The front of a figure's torso is also its battery lid. The datum is the mid-shoulder axis: x across, y up, z forward.

- Back shell: rim at z 8, from y 12.2 to -55.7, half-width 26.4 mm at the top and 28 mm below.
- It has 3.4 mm sockets at x ±20, y -12, -29.5 and -50. Its side walls have windows, 3.8 mm wide, at y -9.2 and -47.2, with their front edge at z 2.
- Shoulder journals, 9.4 mm, lie in open notches at y 0, to be closed. The shoulder cover between them has a 3.8 mm hole at (0, -3.8) for a post of the lid.
- Hip block: ±4.9 mm wide, down to y -71.5, with 2 mm sockets at y -58.5 and -66.5. The lower corner of its rim is rounded off, 6.2 mm in radius about y -66, z 2.6, and is to be filled.
- Cells: up to 10.5 mm across, on y -21.3 and -37.7 at z 3, to be kept in.
- A front plate brings 2 mm pins at (±9, -4). Two 1.3 mm leads leave at the top.
- Lifted knees reach up to y -54 at z 14 and y -53 at z 21.
- It opens by fingernail, under 30 N, and survives lifting the 1.1 N figure. 10,000 a year.

A lid that clicks on and lifts off by hand wants springy plastic, so pins, hooks and dome are one ABS moulding with 1.5 mm walls. Side cores form the hooks' barbs.

- Six split pins, 3.6 mm across, spring 0.13 mm inward in their sockets, so the lid does not rattle.
- Four hooks, 1 mm thick, bend 0.4 mm at 6.4 mm from the rim: 1.5 × 1 × 0.4 / 6.4² = 1.5% strain, bearable for ABS. Their backs slope 45°, so a pull releases them, at about 18 N in all. That is to be tested.
- A notch, 9 by 1 mm, on each side takes a fingernail.
- The dome ends in a flat at z 22 for the front plate. Its lower edge rises toward the front, clear of the knees.
- Ribs stop 0.45 mm above the rim and shut the cells in.
- Tongues close the shoulder notches, and a 3.4 mm notch at the collar passes the leads.

CAD program (FreeCAD, mm):

```python
"""Chest shell."""

import math
import FreeCAD as App
import Part
from FreeCAD import Vector

WALL = 1.5
THIN = 1.2
RIB = 1
DRAFT = 1
RIB_DRAFT = 0.6
LEAD_IN = 0.3
CRUSH = 0.2  # a pin is so much larger than the circle inside its socket's crush ribs: twice a moulding's tolerance
PLAY = 0.2
PIN, PIN_LENGTH = 2, 3.5
POST = 3.2
GRIP = 2.8  # the straight part of a long pin
SHOULDER_HEIGHT = 122
HIP_HEIGHT = 56
RIM = 8
TORSO_TOP, TORSO_BOTTOM = 12.2, -55.7
SHOULDER_HALF, WAIST_HALF, WAIST = 26.4, 28, -32
TOP_CORNER = 7
BOTTOM_CORNER = 4
SOCKET_X, SOCKET_ROWS = 20, (-12, -29.5, -50)
SOCKET_BORE = 3.4
MAIN_SOCKETS = [(side * SOCKET_X, y) for side in (-1, 1) for y in SOCKET_ROWS]
HIP_Y = HIP_HEIGHT - SHOULDER_HEIGHT
HIP_HALF = 4.9
HIP_BOTTOM = -71.5
HIP_ROUND = 4
HIP_SOCKETS = [(0, -58.5), (0, -66.5)]
CHEST_FRONT = 22
CHEST_LEVELS = [(RIM, 0, -0.25), (12, 0.3, 1), (16.5, 1.7, 1.2), (20, 4.6, 0.4), (CHEST_FRONT, 9, 0)]  # level, inset, room for the knees
CHEST_POST, SPLIT, SPLIT_DEEP, SPLIT_WIDE = 3.9, 1.1, 6, 2.2  # its pins are split and spring, so that it doesn't rattle
HOOK_ROWS, HOOK_WIDE, HOOK_THICK = (-9.2, -47.2), 3.4, 1  # two snap hooks a side hold it on, with about 18 N in all
HOOK_BARB, HOOK_CATCH, HOOK_TIP = 0.4, 2, 0.3  # how far a barb reaches into its window; the levels of the window's edge and of the hook's end
NAIL_NOTCH = (9, 1)  # in the rim on each side, to lift it off for the cells
TONGUE = 5
HIP_FRONT = 12
LEAD_NOTCH, LEAD_NOTCH_X = 3.4, -9
BIB_PINS = [(-9, -4), (9, -4)]
CELL_D = 10.3
CELL_Z, CELL_PITCH = 3, 16.4
CELL_ROWS = (SOCKET_ROWS[1] + CELL_PITCH / 2, SOCKET_ROWS[1] - CELL_PITCH / 2)
SADDLE_X, SADDLE_HALF = 10, 4.2
COVER_HOLE, COVER_HOLE_Y = 3.8, -3.8
JOURNAL = 9.4


def rise(run, angle=DRAFT):
    return abs(run) * math.tan(math.radians(angle))


def outline(*corners):
    """A wire through corners (x, y), or (x, y, radius) where they are round."""
    spots = [Vector(corner[0], corner[1], 0) for corner in corners]
    bends = []
    for i, (x, y, *radius) in enumerate(corners):
        spot = spots[i]
        if radius and radius[0] > 0:
            r = radius[0]
            back = (spots[i - 1] - spot).normalize()
            onward = (spots[(i + 1) % len(spots)] - spot).normalize()
            half = back.getAngle(onward) / 2
            run = r / math.tan(half)
            middle = spot + (back + onward).normalize() * (r / math.sin(half) - r)
            bends.append((spot + back * run, middle, spot + onward * run))
        else:
            bends.append((spot,))
    edges = []
    for i, bend in enumerate(bends):
        edges.append(Part.LineSegment(bends[i - 1][-1], bend[0]).toShape())
        if len(bend) == 3:
            edges.append(Part.Arc(*bend).toShape())
    return Part.Wire(edges)


def both_sides(*corners):
    return outline(*corners, *[(-x, *rest) for x, *rest in reversed(corners)])


def pull(x0, x1, y0, y1, start, end, angle=DRAFT):
    """A block from the level start, where it has its full size, to the level end, with draft."""
    less = rise(end - start, angle)
    low, high = (0, less) if end > start else (less, 0)
    z0, z1 = sorted((start, end))
    # a wedge narrows along Y, so it is made lying down
    wedge = Part.makeWedge(x0 + low, z0, -y1 + low, -y1 + high, x0 + high,
                           x1 - low, z1, -y0 - low, -y0 - high, x1 - high)
    return wedge.rotated(Vector(0, 0, 0), Vector(1, 0, 0), 90)


def upright(corners, y0, y1):
    """Extrudes a view from above, drawn as (X, Z), along Y."""
    wire = outline(*corners).rotated(Vector(0, 0, 0), Vector(1, 0, 0), 90)
    return Part.Face(wire.translated(Vector(0, y0, 0))).extrude(Vector(0, y1 - y0, 0))


def rib(x0, x1, y0, y1, top, root):
    """A rib or pad that has these sizes at its top and thickens toward its root."""
    more = rise(top - root, RIB_DRAFT)
    return pull(x0 - more, x1 + more, y0 - more, y1 + more, root, top, RIB_DRAFT)


def cone(r0, z0, r1, z1, seam=90):
    """A cone about Z from the level z0 up to z1, with its seam at an angle where it is out of the way."""
    return Part.makeCone(r0, r1, z1 - z0, Vector(0, 0, z0)).rotated(Vector(0, 0, 0), Vector(0, 0, 1), seam)


def put(solid, spots):
    return [solid.translated(Vector(x, y, 0)) for x, y in spots]


def pin(diameter, start, end):
    """A pin that points down, with a lead-in at its end."""
    r = diameter / 2
    shank = Part.makeCylinder(r, start - end - LEAD_IN, Vector(0, 0, end + LEAD_IN))
    return shank.fuse(cone(r - LEAD_IN, end, r, end + LEAD_IN))


def boss(diameter, top, root):
    return cone(diameter / 2, top, diameter / 2 + rise(top - root, RIB_DRAFT), root)


def ribbed(size):
    """A faceted hole that clears its pin, with a crush rib on every other facet. Only the ribs yield, so the boss doesn't crack."""
    ribs, flat, high = 4, (size + PLAY) / 2, (PLAY + CRUSH) / 2
    corner = rise(flat, 90 / ribs)
    facet = [(flat, -corner), (flat, -high), (flat - high, 0), (flat, high), (flat, corner)]
    spots = []
    for k in range(ribs):
        turn = App.Rotation(Vector(0, 0, 1), 360 * k / ribs)
        spots += [turn.multVec(Vector(x, y, 0)) for x, y in facet]
    return Part.makePolygon(spots + spots[:1])


def ribbed_seat(mouth, floor, size=PIN):
    r = size / 2
    hole = Part.Face(ribbed(size).translated(Vector(0, 0, mouth))).extrude(Vector(0, 0, floor - mouth))
    return hole.fuse(cone(r - 0.15, mouth - LEAD_IN, r + 0.15, mouth, 22.5))


def rod(diameter, x0, x1, y=0, z=0):
    """A round along X."""
    return Part.makeCylinder(diameter / 2, x1 - x0, Vector(x1, y, z), Vector(-1, 0, 0))


def torso_outline(inset, bottom=TORSO_BOTTOM, corners=(TOP_CORNER, BOTTOM_CORNER)):
    return both_sides((WAIST_HALF - inset, bottom + inset, corners[1]), (WAIST_HALF - inset, WAIST, 200), (SHOULDER_HALF - inset, TORSO_TOP - inset, corners[0]))


def chest_form(inset=0):
    """Domed from the rim to the flat that carries the bib."""
    sections = []
    for z, step, room in CHEST_LEVELS:
        share = (z - RIM) / (CHEST_FRONT - RIM)
        level = z - inset * share**2 if share else RIM - 1
        section = torso_outline(step + inset * (1 - share**3 / 2), TORSO_BOTTOM + room, (TOP_CORNER - inset, BOTTOM_CORNER - inset + 2 * share))
        sections.append(section.translated(Vector(0, 0, level)))
    dome = Part.makeLoft(sections, True, False, False, 8)
    return dome.common(Part.makeBox(80, 120, 30, Vector(-40, -90, RIM)))


def hip_front_form(inset=0):
    top = TORSO_BOTTOM if inset else TORSO_BOTTOM + 1
    level = HIP_FRONT - inset
    block = pull(inset - HIP_HALF, HIP_HALF - inset, HIP_BOTTOM + inset, top, RIM, level)
    edges = [e for e in block.Edges if abs(e.CenterOfMass.z - level) < 0.001]
    edges.sort(key=lambda e: e.CenterOfMass.y)
    return block.makeFillet(2.5 - inset, edges[:3])


def hip_corner():
    """What is rounded off the hip block's rim; the chest fills it."""
    reach = 2 * HIP_HALF
    block = Part.makeBox(2 * reach, HIP_Y - HIP_BOTTOM + 1, HIP_ROUND, Vector(-reach, HIP_BOTTOM - 1, RIM - HIP_ROUND))
    return block.cut(rod(12.4, -reach, reach, HIP_Y, 2.6))


def side_wall(y, level):
    """How far out the inner face of the torso's side wall lies."""
    narrowing = (WAIST_HALF - SHOULDER_HALF) * max(y - WAIST, 0) / (TORSO_TOP - WALL - WAIST)
    return WAIST_HALF - WALL - narrowing - rise(RIM - level)


def split_pin():
    """Two legs, each sprung 0.13 inward by its round socket."""
    r, tip = (SOCKET_BORE + CRUSH) / 2, RIM - PIN_LENGTH
    neck = r - rise(PIN_LENGTH)
    shank = cone(neck, tip + 2 * LEAD_IN, r, RIM).fuse(cone(r - LEAD_IN, tip, neck, tip + 2 * LEAD_IN))
    return shank.common(pull(-2 * r, 2 * r, -SPLIT_WIDE / 2, SPLIT_WIDE / 2, RIM, tip))


def hook_sizes(y):
    """How far out a hook's back, its outer face and the crest of its barb lie, and the level of the crest."""
    wall = side_wall(y, HOOK_CATCH)
    return wall - PLAY / 2 - HOOK_THICK, wall - PLAY / 2, wall + HOOK_BARB, HOOK_CATCH - HOOK_BARB


def hook_room(way, y):
    """The room between the chest's rim and a barb, whose back slopes 45 degrees; a side core forms it."""
    _, face, crest, level = hook_sizes(y)
    corners = [(face, RIM), (face, level + crest - face), (crest, level), (WAIST_HALF + 1, level), (WAIST_HALF + 1, RIM)]
    return upright([(way * x, z) for x, z in corners], y - HOOK_WIDE / 2 - 1, y + HOOK_WIDE / 2 + 1)


def hook(way, y):
    """An arm that hangs from the rim, with a lead-in of 30 degrees."""
    back, face, crest, level = hook_sizes(y)
    land = level - PLAY / 2
    corners = [(back, RIM), (back + rise(RIM - HOOK_TIP, RIB_DRAFT), HOOK_TIP), (crest - rise(land - HOOK_TIP, 30), HOOK_TIP), (crest, land), (crest, RIM)]
    arm = pull(-2 * WAIST_HALF, 2 * WAIST_HALF, y - HOOK_WIDE / 2, y + HOOK_WIDE / 2, RIM, HOOK_TIP, RIB_DRAFT)
    arm = arm.common(upright([(way * x, z) for x, z in corners], y - HOOK_WIDE, y + HOOK_WIDE))
    return arm.cut(hook_room(way, y))


def nail_notches():
    notches = []
    for way in (-1, 1):
        y, half = SOCKET_ROWS[1], NAIL_NOTCH[0] / 2
        notches.append(pull(*sorted((way * (WAIST_HALF - 2 * WALL), way * (WAIST_HALF + 1))), y - half, y + half, RIM, RIM + NAIL_NOTCH[1], 3))
    return notches


mid_wall = chest_form(WALL / 2)

roots = []
for way in (-1, 1):
    for y in HOOK_ROWS:
        roots.append(rib(*sorted((way * hook_sizes(y)[0], way * WAIST_HALF)), y - HOOK_WIDE / 2, y + HOOK_WIDE / 2, RIM, CHEST_FRONT))
hook_roots = roots[0].fuse(roots[1:]).common(mid_wall)

posts = put(boss(CHEST_POST, RIM, CHEST_FRONT), MAIN_SOCKETS) + put(split_pin(), MAIN_SOCKETS)
slots = [rib(x - SPLIT / 2, x + SPLIT / 2, y - CHEST_POST, y + CHEST_POST, RIM + SPLIT_DEEP, RIM - TONGUE) for x, y in MAIN_SOCKETS]
fittings = posts[0].fuse(posts[1:]).cut(slots)
others = put(boss(COVER_HOLE - 2 * LEAD_IN, RIM - PIN_LENGTH, CHEST_FRONT), [(0, COVER_HOLE_Y)])
for way in (-1, 1):  # ribs in front of the cells shut them in
    for row in CELL_ROWS:
        others.append(rib(way * SADDLE_X - RIB / 2, way * SADDLE_X + RIB / 2, row - SADDLE_HALF, row + SADDLE_HALF, CELL_Z + CELL_D / 2 + LEAD_IN, CHEST_FRONT))
below_rim = Part.Face(torso_outline(WALL).translated(Vector(0, 0, RIM - TONGUE))).extrude(Vector(0, 0, TONGUE))
fittings = fittings.fuse(others).common(mid_wall.fuse(below_rim))

# tongues close the shoulder notches and the hip block's corner
tongues = []
for way in (-1, 1):
    tongue = pull(*sorted((way * (SHOULDER_HALF - 0.9), way * (SHOULDER_HALF + 0.25))), -JOURNAL / 2, JOURNAL / 2, RIM, RIM - TONGUE, RIB_DRAFT)
    tongues.append(tongue.cut(rod(JOURNAL + 2 * PLAY, -WAIST_HALF, WAIST_HALF)))
hip_tongue = pull(-HIP_HALF, HIP_HALF, HIP_BOTTOM, HIP_Y, RIM, RIM - HIP_ROUND)
hip_tongue = hip_tongue.cut(pull(THIN - HIP_HALF, HIP_HALF - THIN, HIP_BOTTOM + THIN, HIP_Y + 1, RIM - HIP_ROUND, RIM))
tongues.append(hip_tongue.common(hip_corner()))

part = chest_form().fuse(hip_front_form())
part = part.cut([chest_form(WALL), hip_front_form(THIN)])
part = part.fuse([fittings, hook_roots] + tongues)
part = part.fuse([hook(way, y) for way in (-1, 1) for y in HOOK_ROWS])
part = part.cut(nail_notches())
part = part.fuse(put(boss(POST, RIM, HIP_FRONT - THIN / 2), HIP_SOCKETS)
                 + put(pin(PIN - PLAY, RIM, RIM - GRIP), HIP_SOCKETS))  # these only locate
part = part.cut(put(ribbed_seat(CHEST_FRONT, CHEST_FRONT - 2 * WALL), BIB_PINS))
x, half = LEAD_NOTCH_X, LEAD_NOTCH / 2  # the leads leave by a notch at the collar
part = part.cut(upright([(x - half - PLAY, RIM - 1), (x + half + PLAY, RIM - 1), (x + half, RIM + 2, 1), (x - half, RIM + 2, 1)], TORSO_TOP - 2 * WALL, TORSO_TOP + 1))

result = part.removeSplitter()
Part.show(result)
```
